An air cylinder turns a robot's tool flap by pushing on this piece with 1,870 N, and pulling nearly as hard, several times a minute. The cylinder's rod eye, 22 mm wide with a 12 mm bore, sits at the middle, two aluminium knuckles with reamed 12 mm bores carry the ends from 41.8 to 61.8 mm on each side, and fixed plates pass only 3.2 mm outside the knuckles. It must not creep sideways, it has to come out for service, and 60 are needed a year.

The eye pushes in the middle of a wide gap, so this is a beam. Half the force, 935 N, acts over about 46 mm from the eye's quarter point to the knuckle's middle: 43 N m, or 260 MPa in a 12 mm pin. Mild steel would bend. Hardened 42CrMo4 has plenty in hand, and its ground surface suits the eye that turns on it.

With 3.2 mm outside the knuckles there's little room for a head or nut. I hold the pin from inside: two E-clip grooves, 9 in diameter and 1.15 wide, put the clips against the knuckles' inner faces. Bending has fallen to about 140 MPa there, before the notch is counted.

The pin is 123.6 long, flush with the knuckles, and ground to 11.96 so that it slides in by hand. Its ends are chamfered by 0.5.

CAD program (CadQuery, mm):

```python
"""Lever pin."""

import cadquery as cq

SIDES = (-1, 1)
LEAD_IN = 0.5
LEVER_PIN_D = 12
PIN_PLAY = 0.04
CLIP_GROOVE = 9
GROOVE_W = 1.15
KNUCKLE_U = (41.8, 61.8)

d = LEVER_PIN_D - PIN_PLAY
length = 2 * KNUCKLE_U[1]
root = CLIP_GROOVE
grooves = [s * (KNUCKLE_U[0] - GROOVE_W / 2) for s in SIDES]

pin = cq.Workplane("XY").cylinder(length, d / 2).edges("%CIRCLE").chamfer(LEAD_IN)
for z in grooves:
    ring = (
        cq.Workplane("XY", origin=(0, 0, z))
        .circle(d)
        .circle(root / 2)
        .extrude(GROOVE_W / 2, both=True)
    )
    pin = pin.cut(ring)

result = pin
```
